A speed controller sits inside a round aluminium tube on a spraying drone, and this part keeps rain and spray out of the tube's open end. The tube is 38 mm outside and 35 inside. A bracket slides over it with a 38.05 mm bore, and its shoulder stops 2.5 mm from the tube's end; the shoulder has a 29 mm window.

One cable socket, 13 mm in diameter, comes out through the window with its centre 3 mm above the tube's axis. It has no other support. Its 14.6 mm collar lies on the outer side and must be backed up when a plug is pushed in by hand. The part has to stay on the tube while the bracket is fitted. Sun, water and pesticide mist reach it. Make 40,000 a year.

One rubber disc can be gasket and cable grip at once, but it can't back up the collar alone, so a stainless plate is glued to its outer face. Both are 37.6 mm across, so they enter the bracket's bore freely. The rubber is 2 mm thick and the plate 0.8. The bracket squeezes the two to 2.5 mm against the tube's end, and so the rubber to 1.7 mm, 15%, which seals without a groove.

The rubber's hole is 12.2 mm, 0.8 under the socket, so the rubber grips it all round. It sits 3 mm above centre. The collar overlaps this hole by 1.2 mm all round, but 10 mm of bare rubber lie between it and the tube's rim on either side. Alone, the rubber would bow inward by several millimetres under a plug's push of some 40 N. The plate carries the push to the rim. Its hole, in line with the rubber's, is 13.2 mm: the socket passes, and 0.7 mm of steel backs the collar all round. By the handbook formula for a disc held up at its rim and loaded round its hole, the plate bows by 0.7 × 40 × 17.5² / (193,000 × 0.8³) = 0.09 mm.

EPDM stands sun and water. Self-adhesive sheet keeps the disc on the tube until the bracket arrives. A flat shape with one hole needs no mould, only a steel-rule die for the rubber and a blanking die for the plate.

The part in CadQuery (millimetres):

```python
"""Stub seal, drawn lying flat: z = 0 is the face on the tube's end, z points outward along the tube, and +y is up.

The rubber and the steel plate glued to its outer face are drawn as one solid.
"""

import cadquery as cq

STUB_D = 38
PHASE_PLUG_Z = 3
PHASE_D = 13
STUB_SEAL_D, STUB_SEAL_T, STUB_SEAL_HOLE = STUB_D - 0.4, 2, PHASE_D - 0.8
BACKING_T, BACKING_HOLE = 0.8, PHASE_D + 0.2  # the stainless plate

seal = (
    cq.Workplane("XY")
    .circle(STUB_SEAL_D / 2)
    .extrude(STUB_SEAL_T + BACKING_T)
    .faces(">Z")
    .workplane(origin=(0, 0, 0))
    .pushPoints([(0, PHASE_PLUG_Z)])
    .cboreHole(STUB_SEAL_HOLE, BACKING_HOLE, BACKING_T)  # the plate lets the socket pass and stops its collar
)

result = seal
```
